A mapping camera of 260 g looks down through the belly of a drone, and dealers must be able to take it out from below; this plate, 200 a year, holds it to the tray above. Measured from the lens axis (x across, z along), the camera's face has M3 threads at x ±20, z ±23 and a lens 46 mm across that stands 6 mm proud, and the tray has M3 threads at x ±30, z ±16. The way out is an opening from x −35 to 35 and from z −33 to 125, and the camera pulls with about 41 N when the parachute opens.

The opening decides the width. At 68 mm the plate passes with 1 mm on each side and still reaches round the tray's screws, which are 60 mm apart. Lengthwise 60 mm covers the camera's own screws.

Aluminium sheet of 2 mm, laser-cut, is enough: 41 N over four screws is about 10 N each, a few millimetres from the camera's body. It stays flat, so the lens keeps looking square to the tray.

The lens passes a 48 mm hole with 1 mm all round. Eight holes of 3.4 mm take the M3 screws, four for the camera and four for the tray. All heads are on the underside, so a dealer undoes the outer four and lowers plate and camera together. Nearly 5 mm of metal is left between the lens hole and the camera's screws. The 4 mm corners slip past the opening's edge.

The model, in CadQuery:

```python
"""Camera plate. Comes out through the opening below it with the camera on it."""

import cadquery as cq

LENS_D = 46
CAMERA_PLATE = (68, 60)
PLATE_BOLTS = (60, 32)
CAMERA_SCREWS = [(x, z) for x in (20, -20) for z in (23, -23)]
SHEET_T = 2


def corners(size):
    return [(a * size[0] / 2, b * size[1] / 2) for a in (1, -1) for b in (1, -1)]


plate = (
    cq.Workplane("XZ")
    .rect(*CAMERA_PLATE)
    .extrude(SHEET_T)
    .edges("|Y")
    .fillet(4)
    .faces("<Y")
    .workplane(origin=(0, 0, 0))
    .hole(LENS_D + 2)
    .pushPoints(CAMERA_SCREWS + corners(PLATE_BOLTS))
    .hole(3.4)
)

result = plate
```
